Job: an access door in the front of a machine cabinet, flush with the 2 mm sheet around it and opening through 180°. Take the hinge pin's line as x = 0 and mid-height as z = 0.
- Opening: x from −1.5 to 801.5 mm, z ±219 mm.
- Two hinges lie on the outside, centred at z = ±112 mm. Each door leaf has two M5 countersunk screws at x = 14 mm, 30 mm apart vertically.
- A flush latch, body 26 × 83 mm, is centred at x = 741 mm and held by M4 studs at z = ±50 mm.
- The door closes against a bar 200 mm tall, at x from 789.5 to 814.5 mm. The bar starts 2 mm behind the cabinet's outer face and is 8 mm thick.

It carries only its own weight. Dusty workshop; quantity 60 a year.

A door this wide would flap as a plain sheet, so it gets folds along its top and bottom edges. The material is 2 mm DC01, laser cut and folded with a 2 mm inside radius to a depth of 12 mm. The upright edges stay flat. On the latch side a fold would strike the stop bar, which begins right behind the sheet.

The leaf is 797 × 432 mm, which leaves 3 mm all round in the opening. It weighs about 5.6 kg. With its centre 0.4 m from the pin and the hinges 224 mm apart, that pulls each hinge sideways with about 100 N.

The hinge screws come from outside, so their four holes are 6.4 mm for M5 clinch nuts. The latch cut-out is 26.6 × 83.6 mm, 0.3 mm clear on each side. Two 4 mm holes take its studs, so no screw heads show around the latch.

The part in build123d (millimetres):

```python
"""Front door."""

from build123d import *

RIGHT = (1, 0, 0)
FRONT = (0, -1, 0)
SIDES = (-1, 1)
CLINCH_HOLE = {4: 5.4, 5: 6.4}
STUD_HOLE = 4
SKIN = 2
DOOR_W = 800
DOOR_H = 432
DOOR_GAP = 3
DOOR_FOLD = 12
BEND_R = 2
HINGE_Z = 112
HINGE_HOLE_X, HINGE_HOLE_Z = 14, 15
LATCH_W = 26
LATCH_H = 83
LATCH_IN = 59
LATCH_STUD_Z = 50


def upright(spots, y=0):
    """Spots of a pattern on a face that looks along y."""
    return [(x, y, z) for x, z in spots]


def facing(way, spots, frame=Location()):
    """A place at each spot whose z points along way."""
    return [frame * Plane(origin=spot, z_dir=way).location for spot in spots]


def hinge_holes(side):
    return [(side * HINGE_HOLE_X, a * HINGE_Z + b * HINGE_HOLE_Z) for a in SIDES for b in SIDES]


def door_line(height):
    return [(y, s * (height - SKIN) / 2) for y, s in ((DOOR_FOLD, -1), (SKIN / 2, -1), (SKIN / 2, 1), (DOOR_FOLD, 1))]


CUT, HANGING = Mode.SUBTRACT, (Align.CENTER, Align.CENTER, Align.MAX)


def drilled(way, spots, d, depth):
    """Holes into a face that looks along way."""
    with Locations(*facing(way, spots)):
        Cylinder(d / 2, depth, align=HANGING, mode=CUT)


def pocket(plane, centre, width, height, radius, depth):
    with BuildSketch(plane) as outline:
        with Locations(centre):
            RectangleRounded(width, height, radius)
    extrude(outline.sketch, -depth, mode=CUT)


def strip(plane, line, radius, thickness=SKIN):
    """The section of a bent sheet about its middle line; radius is the inside one."""
    with BuildSketch(plane) as section:
        with BuildLine():
            FilletPolyline(*line, radius=radius + thickness / 2)
        trace(line_width=thickness)
    return section.sketch


width = DOOR_W
height = DOOR_H

with BuildPart() as leaf:
    extrude(strip(Plane.YZ.offset(DOOR_GAP / 2), door_line(height), BEND_R), width - DOOR_GAP, dir=RIGHT)
    drilled(FRONT, upright(hinge_holes(1)), CLINCH_HOLE[5], SKIN)
    pocket(Plane.XZ, (width - LATCH_IN, 0), LATCH_W + 0.6, LATCH_H + 0.6, 2, SKIN)
    drilled(FRONT, [(width - LATCH_IN, 0, s * LATCH_STUD_Z) for s in SIDES], STUD_HOLE, SKIN)

result = leaf.part
```
